- Two of these carry the lid of a litter box's waste bin, one at each side. The lid swings through 139 degrees.
- Datum: the inner face of the hinge block on the PP rim. The block has a 3.9 mm bore, 8.1 mm deep, through a 2.2 mm wall and then a rib between 5.0 and 7.8 mm.
- The lid's wall, 2.8 mm thick with a 4.25 mm eye, stands on the inner side; its far face is 3.5 mm from the datum.
- The pin goes in from the middle of the product, with the lid in place, and must stay in for good.
- Load: half of a 107 N cat standing on the lid, so 54 N at the lid's wall.
- Damp, with urine vapour.
- 60,000 a year.

The pin is fixed in the rim and the lid turns on it, so one end needs a tight fit and the other a loose one. A 4 mm shank does both: 0.1 mm of interference in the 3.9 mm bore, 0.25 mm of play in the lid's eye.

It is 12 mm long under the head. That leaves 3.9 mm for the lid's wall with 0.4 mm to spare, and 8.1 mm in the block, so both wall and rib hold it. The 54 N acts 2.1 mm outside the block and puts about 87 N on the first wall, or 10 MPa over 2.2 x 4 mm, which PP bears.

The 7 mm head, 1.5 mm high, keeps the lid on. The tip is chamfered to find the bore. Headed from stainless 304 wire, it wastes almost nothing and doesn't rust.

CAD program (build123d, mm):

```python
"""Hinge pin. z = 0 is the underside of its head, and z runs toward the tip; the hinge block's inner face lies at z = 3.9."""

from build123d import *

AXLE_D = 4
HINGE_L = 12
HINGE_HEAD = (7, 1.5)


def pin_profile(length, head, high):
    return [(0, -high), (head / 2 - 0.4, -high), (head / 2, 0.4 - high), (head / 2, 0), (AXLE_D / 2, 0), (AXLE_D / 2, length - 0.5), (AXLE_D / 2 - 0.4, length), (0, length)]


HINGE_PROFILE = pin_profile(HINGE_L, *HINGE_HEAD)
profile = HINGE_PROFILE

with BuildPart() as pin:
    with BuildSketch(Plane.XZ):
        Polygon(*profile, align=None)
    revolve(axis=Axis.Z)

result = pin.part
```
